A push rod in a wiper linkage needs a bearing on the inner of two 14 mm steel balls, which stand 14 mm apart on one crank stud; it can only get there over the outer ball. The rod is a steel tube with a 10 mm bore at its end, which begins 15 mm from the ball's centre. On the crank's side a rubber boot's lip, 16.9 mm in bore, must slide on the bearing about 4 mm from the ball's centre. On the other side a second boot's foot, 16.3 mm in bore, grips it from 3 to 5.5 mm from the centre. The bearing turns fully round the ball up to 75 times a minute, greased for life, without play. It carries 530 N in a normal stall and up to 2.3 kN. 30,000 a year, pushed on by hand or a simple press.

It must snap, slide on steel and fit inside a tube, so it is one acetal moulding, open right through.

The 14 mm seat fits its ball without play. The opening is oval: in line with the rod two lips on each side are 13.5 mm apart, and across it the flanks are over 14.5 mm apart. The ring therefore bends open over a ball and doesn't have to stretch. The lips hold by 0.25 mm a side and the rod's force goes into solid plastic.

Rings 17.2 mm across stand out on both faces, one for the sliding lip and one for the next boot's foot. Around the ball the body is 23 mm across, with 4.5 mm of wall.

The tongue is 10 mm thick and 24 mm long, with four rounded grooves for crimping the rod. A thin core keeps it free of voids. At the first groove about 53 mm² remain, or 43 MPa at 2.3 kN. The eye itself may yield locally from about 0.8 kN, by estimate.

The part in FreeCAD (millimetres):

```python
"""Open socket."""

import math

import FreeCAD as App
import Part
from FreeCAD import Vector

BALL_D = 14
STUD_COLLAR_D = 17.2
SEAT_D = BALL_D  # the greased seat hugs its ball without play
LIP_D, MOUTH_W, LIP_Z = BALL_D - 0.5, BALL_D + 0.7, 2.4  # an oval mouth: lips in line with the rod, free flanks, so that it bends open
SOCKET_R, SOCKET_FACE, SOCKET_BACK, SOCKET_NECK = 11.5, 2.5, 3, 15
RING_R, RING_END, RING_BORE = STUD_COLLAR_D / 2, 5.5, 15  # the socket's ring, on which the boot's lip slides
ROD_WALL = 0.8
ROD_END_D = 11.6
SHOULDER_D = 12
TONGUE_D, TONGUE_L, TONGUE_CORE = ROD_END_D - 2 * ROD_WALL, 24, 3.5
CRIMPS, CRIMP_PITCH, CRIMP_W, CRIMP_DEPTH, CRIMP_R = 4, 5, 2.6, 0.8, 1.2

ORIGIN = Vector(0, 0, 0)
X, Y, Z = Vector(1, 0, 0), Vector(0, 1, 0), Vector(0, 0, 1)


def rounded(corners):
    """A face in the XZ plane from corners (x, z, radius)."""
    points = [Vector(x, 0, z) for x, z, r in corners]
    bends = []
    for i, (x, z, r) in enumerate(corners):
        p = points[i]
        if not r:
            bends.append([p])
            continue
        a = (points[i - 1] - p).normalize()
        b = (points[(i + 1) % len(points)] - p).normalize()
        half = a.getAngle(b) / 2
        reach = r / math.tan(half)
        middle = p + (a + b).normalize() * (r / math.sin(half) - r)
        bends.append([p + a * reach, middle, p + b * reach])
    edges = []
    for i, bend in enumerate(bends):
        edges.append(Part.LineSegment(bends[i - 1][-1], bend[0]).toShape())
        if len(bend) == 3:
            edges.append(Part.Arc(*bend).toShape())
    return Part.Face(Part.Wire(edges))


def turned(*corners):
    """A solid of revolution about z, from corners (r, z) or (r, z, radius)."""
    profile = rounded([(*c, 0)[:3] for c in corners])
    return profile.revolve(ORIGIN, Z, 360)


def crimp_line(r):
    """Corners (r, z, radius) of the round-bottomed ring crimps, from a rod's end inward."""
    groove = ((0, -CRIMP_W / 2, 0), (CRIMP_DEPTH, 0, CRIMP_R), (0, CRIMP_W / 2, 0))
    return [(r - depth, k * CRIMP_PITCH + z, radius) for k in range(1, CRIMPS + 1) for depth, z, radius in groove]


def tongue_core():
    """The mould's pin that keeps a socket's tongue free of voids."""
    pin = turned((0, SOCKET_R + 0.5), (TONGUE_CORE / 2 - 0.3, SOCKET_R + 0.5, 1), (TONGUE_CORE / 2, SOCKET_NECK + TONGUE_L), (0, SOCKET_NECK + TONGUE_L))
    return pin.rotated(ORIGIN, Y, 90)


r, face, end = SOCKET_R, -SOCKET_FACE, SOCKET_NECK + TONGUE_L
back = [(r, SOCKET_BACK, 0.5), (RING_R + 0.5, SOCKET_BACK), (RING_R + 0.5, RING_END), (0, RING_END)]
stem = turned((0, 6), (2.5, 6), (SHOULDER_D / 2, SOCKET_NECK - 2), (SHOULDER_D / 2, SOCKET_NECK), (TONGUE_D / 2, SOCKET_NECK, 0.3),
              *((x, SOCKET_NECK + z, radius) for x, z, radius in crimp_line(TONGUE_D / 2)), (TONGUE_D / 2, end - 1), (TONGUE_D / 2 - 0.6, end), (0, end))


def boot_room(floor):
    return turned((RING_R + 0.05, floor, 0.4), (RING_R - 0.05, RING_END, 0.4), (0, RING_END), (0, 8), (r + 0.4, 8), (r - 0.4, floor, 0.8))


wide = (RING_BORE / 2, RING_BORE / 2 + 0.1)
mouth = [(-RING_END, *wide), (-LIP_Z, LIP_D / 2, MOUTH_W / 2 + 0.05), (LIP_Z, LIP_D / 2 - 0.02, MOUTH_W / 2 - 0.05), (RING_END, *wide)]
ovals = [Part.Wire([Part.Ellipse(Vector(0, y, z), Vector(-x, 0, z), Vector(0, 0, z)).toShape()]) for z, x, y in mouth]

web_corners = [(4, -10.5), (SOCKET_NECK - 0.5, -5), (SOCKET_NECK - 0.5, 5), (4, 10.5)]
web_outline = Part.makePolygon([Vector(x, y, -1.8) for x, y in web_corners + web_corners[:1]])
web = Part.Face(web_outline).extrude(Vector(0, 0, 2 * 1.8))

socket = turned((0, -RING_END), (RING_R + 0.5, -RING_END), (RING_R + 0.5, face), (r, face, 0.5), *back)
socket = socket.fuse(stem.rotated(ORIGIN, Y, 90))
socket = socket.fuse(web)
socket = socket.cut(boot_room(SOCKET_FACE).rotated(ORIGIN, X, 180))
socket = socket.cut(tongue_core())
socket = socket.cut(boot_room(SOCKET_BACK))  # a collar for the next boot
socket = socket.cut(Part.makeLoft(ovals, True, True))
socket = socket.cut(Part.makeSphere(SEAT_D / 2).rotated(ORIGIN, Z, 90))

result = socket.removeSplitter()
Part.show(result)
```
